- Two hydraulic cylinders raise a scissor lift by pushing on this cross shaft. One is needed per machine, 10 a year.
- Datum: the machine's middle plane; everything is symmetric about it.
- Cylinder eyes: bore 60, width 50, their middles at ±720.
- The shaft's ends sit in lugs with a bore of 40, from ±750 to ±775. Behind them the arms' plates cover the lower half of each bore.
- Each cylinder has a bore of 63 and pushes with up to 50 kN, at the relief valve's 160 bar.
- The eyes swing about 14° on the shaft and must not wander along it.
- The arms are put on from both ends.

Each push acts 42.5 from the middle of its lug, so the bending moment is 50 kN × 42.5 mm = 2.1 kN m. On the 60 mm eye seat that is 100 N/mm². At the step to the 40 mm end it is also about 100. Quenched and tempered 42CrMo4 takes this, with reserve for the notch at the steps.

The body between the eyes is 70 thick. Its shoulders, at ±694.5, stop the eyes inward. Outward, the lugs alone would stop them only after 5 mm: an eye ends at 745 and its lug starts at 750. That is too much wander, so the shaft has a collar between each eye and its lug, from ±745.5 to ±750 and also 70 thick; it leaves 0.5 on each side of the eye. An eye can't slide over this collar, but the cylinders' eyes are split: each is laid on its seat, and its cap is screwed on. Eye seats and ends are 0.05 under their bores.

The shaft is 1,548 long and ends 1 short of each arm's plate. The arms thus keep it in place, and it needs no thread or clip. It is the same at both ends and is turned between centres, so that all seats run true to each other.

CAD program (CadQuery, mm):

```python
"""Upper lift shaft."""

import cadquery as cq

PLAY = 0.05  # running clearance, taken off the shaft
ARM_T = 20
CENTRE_BUSH = (40, 46)
INNER_X = 785
LIFT_LUG_T, LIFT_STUB_D = 25, CENTRE_BUSH[0]
LIFT_X, LIFT_EYE_W = 720, 50


def lift_journal(shoulder, stub, end):
    """One end of a shaft for the cylinders: collar, journal for the eye, outer collar, and the stub that the arm holds."""
    eye, r = (60 - PLAY) / 2, (stub - PLAY) / 2
    return (
        cq.Workplane("XZ")
        .moveTo(0, collar - 1)
        .lineTo(35, collar - 1)
        .lineTo(34, collar)
        .lineTo(eye + 2, collar)
        .tangentArcPoint((eye, collar + 2), relative=False)
        .lineTo(eye, outer_collar - 2)
        .tangentArcPoint((eye + 2, outer_collar), relative=False)
        .lineTo(34, outer_collar)
        .lineTo(35, outer_collar + 1)
        .lineTo(35, shoulder - 1)
        .lineTo(34, shoulder)
        .lineTo(r + 1.5, shoulder)
        .tangentArcPoint((r, shoulder + 1.5), relative=False)
        .lineTo(r, end - 2)
        .lineTo(r - 1, end)
        .lineTo(0, end)
        .close()
        .revolve(360, (0, 0, 0), (0, 1, 0))
    )


collar = LIFT_X - (LIFT_EYE_W + 1) / 2
outer_collar = LIFT_X + (LIFT_EYE_W + 1) / 2  # the split eye is closed between the two
end = INNER_X - ARM_T / 2 - 1

journal = lift_journal(end + 1 - LIFT_LUG_T, LIFT_STUB_D, end)

result = (
    cq.Workplane("XY")
    .cylinder(2 * (collar - 1), 35)
    .union(journal)
    .union(journal.mirror("XY"))
)
```
